A battery hatch on an aircraft's nose is held by one screw at its rear; this piece holds the front. It is bonded inside the hatch's 1.5 mm skin and catches a bar of the deck below.

The bar is 8.3 mm wide fore and aft and 4 mm thick. Ahead of it the deck has an opening 24 mm long and 30 mm wide. Above the opening's rear half the hatch's inner face is roughly 35 mm over the deck, and slopes down forward. The hatch is lowered about 7 mm forward of its place and then slid aft.

Air lifts the hatch with under 10 N, but a careless hand may pull at 50 N. It is opened at every battery change, with grit about. 120 a year.

Since the hatch slides aft to close, a plain hook does the work with no moving part. I print it in PA12, which is tough and can match the sloping skin it is glued to.

The upper end is a block, 14 mm long and 24 mm wide, that runs up to the skin. Its bond of about 336 mm² sees 0.15 MPa on average at a 50 N pull. The bar holds the lip up to 11 mm aft of the bond's middle, which adds 50 x 11 / 784 = 0.7 MPa at the bond's rear edge. That makes 0.85 MPa there, still low for epoxy on sanded faces.

The hook is 20 mm wide, so it has 5 mm on each side in the opening. Its shank is 5.2 mm thick and stops 0.5 mm ahead of the bar. The lip reaches 6.3 mm under the bar, with 0.5 mm of clearance for grit, and its top edge slopes at the tip to lead it in. The lip is 4 mm thick: 50 N near its tip gives 50 x 4.8 / 53 = 4.5 MPa.

The model, in CadQuery:

```python
"""Hatch tongue. Bonded into the hatch's nose; it hooks aft under the deck's front bar.
Drawn in its place in the aircraft: x points forward and z up, the deck's top is z = -158, and the bar runs from x = 333 to 341.3."""

import math
import cadquery as cq

GLUE = 0.1  # bond line
DECK_PLY = 4
POD_Z, POD_SKIN = -160, 1.5
POD = [(-464, -15, 15, -176, -132, (2.2, 2.4), POD_Z), (-415, -28, 28, -191, -113, (2.3, 2.8), POD_Z), (-360, -45, 45, -212, -93, (2.4, 3.3), POD_Z),
       (-285, -63, 63, -233, -75, (2.5, 4), POD_Z), (-195, -77, 77, -245, -64, (2.6, 5), POD_Z), (-60, -86, 86, -246, -58, (2.6, 5), POD_Z),
       (100, -86, 86, -246, -58, (2.6, 5), POD_Z), (195, -82, 82, -246, -68, (2.5, 4.6), POD_Z), (275, -72, 72, -240, -88, (2.4, 3.6), POD_Z),
       (335, -56, 56, -226, -112, (2.3, 3), POD_Z), (388, -36, 36, -206, -134, (2.2, 2.4), POD_Z)]
POD_ENDS = dict(start=(16, 0.5), end=(22, 0.2), draft=3)
TONGUE_X = 335
DECK_TOP, DECK_UNDER = POD_Z + DECK_PLY / 2, POD_Z - DECK_PLY / 2


def oval(x, y0, y1, z1, power, mid, slope):
    """The upper half of the outline across X at x: y0 to y1 wide at height mid, up to z1, of fullness power. It leans in from mid by slope."""
    y, half, high = (y0 + y1) / 2, (y1 - y0) / 2, z1 - mid
    lean = min(slope * abs(high), 0.6 * half)
    turns = [k * math.pi / 400 for k in range(401)]
    rise = [abs(math.sin(t)) ** (2 / power) if 0 < k < 400 else 0 for k, t in enumerate(turns)]
    fine = [cq.Vector(x, y + (half - lean * r) * math.copysign(abs(math.cos(t)) ** (2 / power), math.cos(t)), mid + high * r) for t, r in zip(turns, rise)]
    run = [0]
    for a, b in zip(fine, fine[1:]):
        run.append(run[-1] + (b - a).Length)
    points, i = [fine[0]], 0
    for k in range(1, 12):
        s = run[-1] * k / 12
        while run[i + 1] <= s:
            i += 1
        points.append(fine[i] + (fine[i + 1] - fine[i]) * ((s - run[i]) / (run[i + 1] - run[i])))
    points.append(fine[-1])
    ways = [cq.Vector(0, -lean, way * high).normalized() * (run[-1] / 12) for way in (1, -1)]
    arch = cq.Edge.makeSpline(points, tangents=ways, parameters=list(range(13)), scale=False)
    return cq.Wire.assembleEdges([arch, cq.Edge.makeLine(cq.Vector(x, y0, mid), cq.Vector(x, y1, mid))])


def domed(row, depth, tip):
    """Rows that close an end over depth, down to a flat of tip times its size."""
    x, y0, y1, z0, z1, n, mid = row
    return [(x + depth * (1 - math.sqrt(1 - f * f)), y0 * f, y1 * f, mid + (z0 - mid) * f, mid + (z1 - mid) * f, n, mid)
            for f in (0.2, 0.3, 0.4, 0.5, 0.6, 0.7, 0.8, 0.87, 0.93) if f >= tip]


def even(rows):
    """Rows that close up toward the ends, on curves that pass through the given ones and never overshoot them."""
    flat = [(*r[:5], *r[5], r[6]) for r in rows]
    steps = [math.hypot(b[0] - a[0], max(abs(v - u) for u, v in zip(a[1:5], b[1:5]))) for a, b in zip(flat, flat[1:])]
    rates = [[(v - u) / h for u, v in zip(a, b)] for a, b, h in zip(flat, flat[1:], steps)]
    slopes = [rates[0], *([2 * p * q / (p + q) if p * q > 0 else 0 for p, q in zip(a, b)] for a, b in zip(rates, rates[1:])), rates[-1]]
    out, count = [], min(max(round(sum(steps) / 20), 20), 44)
    for i in range(count):
        u = i / (count - 1)
        s, k = sum(steps) * (u - 0.11 * math.sin(2 * math.pi * u)), 0
        while k < len(steps) - 1 and s > steps[k]:
            s, k = s - steps[k], k + 1
        t, h = s / steps[k], steps[k]
        r = [(1 + 2 * t) * (1 - t) ** 2 * a + t * (1 - t) ** 2 * h * p + t * t * (3 - 2 * t) * b + t * t * (t - 1) * h * q
             for a, b, p, q in zip(flat[k], flat[k + 1], slopes[k], slopes[k + 1])]
        out.append((*r[:5], (r[5], r[6]), r[7]))
    return out


def body(rows, wall, start, end, draft):
    """The room inside a smooth shell of thickness wall along X through rows, above the widest line."""
    rows = even(domed(rows[0], *start) + rows[1:-1] + domed(rows[-1], -end[0], end[1])[::-1])
    last, wires = len(rows) - 1, []
    for k, r in enumerate(rows):
        a, b = rows[max(k - 1, 0)], rows[min(k + 1, last)]
        flare = [math.atan2(b[i] - a[i], b[0] - a[0]) for i in (1, 2, 4)]
        shift = wall * (math.sin(flare[1]) if 0 < k < last else math.copysign(1, 0.5 - k))
        inset = [max(wall / math.cos(f) - shift * way * math.tan(f), 0.3 * wall) for f, way in zip(flare, (-1, 1, 1))]
        size = math.sqrt(r[2] * (r[4] - r[6]))
        full = 1 / (0.5 - math.log2((size * 2 ** (0.5 - 1 / r[5][0]) - wall) / (size - wall)))  # keeps the wall even in the corners
        wires.append(oval(r[0] + shift, r[1] + inset[0], r[2] - inset[1], r[4] - inset[2], full, r[6] - 0.5, math.tan(math.radians(draft))))
    return cq.Solid.makeLoft(wires)


room = cq.Workplane(obj=body(POD, POD_SKIN + GLUE, **POD_ENDS))

hook = (
    cq.Workplane("XZ")
    .polyline([(TONGUE_X + 6.8, DECK_TOP + 6), (TONGUE_X + 6.8, DECK_UNDER - 0.5), (TONGUE_X + 2, DECK_UNDER - 0.5), (TONGUE_X, DECK_UNDER - 1.5),
               (TONGUE_X, DECK_UNDER - 4.5), (TONGUE_X + 12, DECK_UNDER - 4.5), (TONGUE_X + 12, DECK_TOP + 6)])
    .close()
    .extrude(10, both=True)
)

result = (
    cq.Workplane("XY")
    .box(14, 24, -(DECK_TOP + 3), centered=False)
    .translate((TONGUE_X + 6, -12, DECK_TOP + 3))
    .intersect(room)
    .union(hook)
)
```
